A sheet-metal nose stands off the end wall of a robot's hull, and so does the tail. Two of these parts support the lower edge of each, 176 mm either side of the middle and 219 mm above the ground.

From the wall's outer face to the panel's inner face is 58.1 mm. The wall is 3 mm thick and reached from inside only during assembly. The panel and a plastic cover over it, 4.7 mm together, must come off from outside again and again. A knock may push with 1 kN along the part. It stands in splashed water and road dust; 480 are needed a year.

A plain round post does this: 6061-T6 bar, 14 mm in diameter and turned to 58.1 mm, which needs no coating against splashes.

Each end has an M5 thread, 14 mm deep. One takes a screw from inside the hull and stays put; the other takes the cover's screw, so the nose comes off without touching the wall. The diameter leaves 4.5 mm of metal around the threads.

A round post would spin as its wall screw is tightened. A 5 mm cross hole at mid-length takes a pin to hold it, and it lies clear of both drilled ends. With the panel and cover on, no pin reaches it, and undoing the cover's screw could unscrew the post from the wall. So the wall screw goes in with threadlocker, and the cover's screw is tightened only lightly; a locking patch on its thread keeps it from shaking loose. The cross hole is also the weakest section: 85 mm² remain, so 1 kN gives 12 MPa. The ends have 0.5 mm chamfers so that they seat flat.

CAD program (OpenSCAD, mm):

```openscad
// Nose post.

$fn = 96;

PANEL_T = 1.9;
PANEL_X = 60;
NOSE_POST_D = 14;
NOSE_POST_L = PANEL_X - PANEL_T;
NOSE_THREAD_L = 14;
NOSE_DRILL_L = 18;
TOMMY_HOLE = 5;
CHAMFER = 0.5;
eps = 0.01;

// A round bar upward from z = 0, chamfered at both ends.
module bar(d, l, c) {
    rotate_extrude()
        polygon([
            [0, 0], [d / 2 - c, 0], [d / 2, c],
            [d / 2, l - c], [d / 2 - c, l], [0, l]
        ]);
}

// A blind hole, tapped or reamed to d, downward from z = 0.
module drilled(d, depth, core, drill_depth) {
    rotate_extrude()
        polygon([
            [0, eps], [d / 2, eps], [d / 2, -depth], [core / 2, -depth],
            [core / 2, -drill_depth], [0, -drill_depth - 0.18 * core]
        ]);
}

difference() {
    bar(NOSE_POST_D, NOSE_POST_L, CHAMFER);

    // a tapped hole in each end
    translate([0, 0, NOSE_POST_L])
        drilled(5, NOSE_THREAD_L, 4.2, NOSE_DRILL_L);
    rotate([180, 0, 0])
        drilled(5, NOSE_THREAD_L, 4.2, NOSE_DRILL_L);

    // a pin in it holds the post while its screw is tightened
    translate([0, 0, NOSE_POST_L / 2])
        rotate([0, 90, 0])
            cylinder(d = TOMMY_HOLE, h = NOSE_POST_D + 2, center = true);
}
```
